The fork frame of a 1,500 kg forklift hangs in its carriage and tilts 3° down and 5° up. This part is the pivot.

Measured from the centre line, the same on both sides:

- Carriage plates, 20 mm thick, from 234.5 to 254.5 mm, bored 25 mm.
- Fork frame uprights, 20 mm thick, from 214 to 234 mm, with lined plain bushes for a 25 mm shaft.
- End posts of the fork frame, from 385 to 410 mm, their rear edges 11 mm in front of the shaft's axis. They are screwed on once the shaft is in, and the backrest is bolted to them.
- Worst load: the frame pulls with about 20 kN on each side, from the load's weight and the push of the tilt cylinders; 27 kN if the forks jam.
- Movement is slow, about 2° a second, many times an hour.
- It is pushed in from one side once the frame is in place, must stay put with about 0.5 mm of play at each end, and must come out for new bushes.
- Indoor use. 150 a year.

One straight shaft through all four plates keeps both pivots in line, which two short pins in a welded carriage would not. It can be bright 25 mm bar, used at its drawn size; only the ends are turned.

Each upright is right beside its carriage plate, 20.5 mm from middle to middle. So the bending is 20 kN x 20.5 mm = 410 N·m, and 410,000 / 1,534 mm³ = 267 MPa. That is over the yield of mild steel, and jammed forks would bring 360 MPa, over that of S355: hence 42CrMo4. In normal work the bushes see 20,000 / (25 x 20) = 40 MPa.

Circlips in 1.3 mm grooves hold it. The grooves start 255 mm from the centre, 0.5 mm outside the plates, which is the play at each end. Beyond them the shaft runs on to 260.5 mm and is tapered to enter the bores, 521 mm in all. To change the bushes, prop the frame, then take off the backrest and the end posts, which stand 12.5 - 11 = 1.5 mm into the shaft's way. Then, with one circlip off, it slides out.

The part in CadQuery (millimetres):

```python
"""Tilt shaft. Bright bar, h9, through both carriage plates; its grooves are to DIN 471."""

import cadquery as cq

WEB_T = 12
OUTER_Y = 360.5
INNER_Y = 304.5
STUD_GAP = OUTER_Y - INNER_Y - WEB_T  # between the webs of the outer and inner mast rails, and again from the inner web to the carriage plate
SHAFT_D = 25
END_FLOAT = 0.5
PLATE_T = 20
PLATE_Y = INNER_Y - WEB_T / 2 - STUD_GAP - PLATE_T
SHAFT_Y = PLATE_Y + PLATE_T + END_FLOAT


def both_sides(half):
    """An outline that is symmetric about y = 0, from its left half."""
    return half + [(x, -y) for x, y in reversed(half)]


r = SHAFT_D / 2
half = [(r, SHAFT_Y), (11.95, SHAFT_Y), (11.95, SHAFT_Y + 1.3), (r, SHAFT_Y + 1.3), (r, SHAFT_Y + 4), (r - 1, SHAFT_Y + 5.5), (0, SHAFT_Y + 5.5)]

result = cq.Workplane("XZ").polyline(both_sides(half)).close().revolve(360, (0, 0), (0, 1))
```
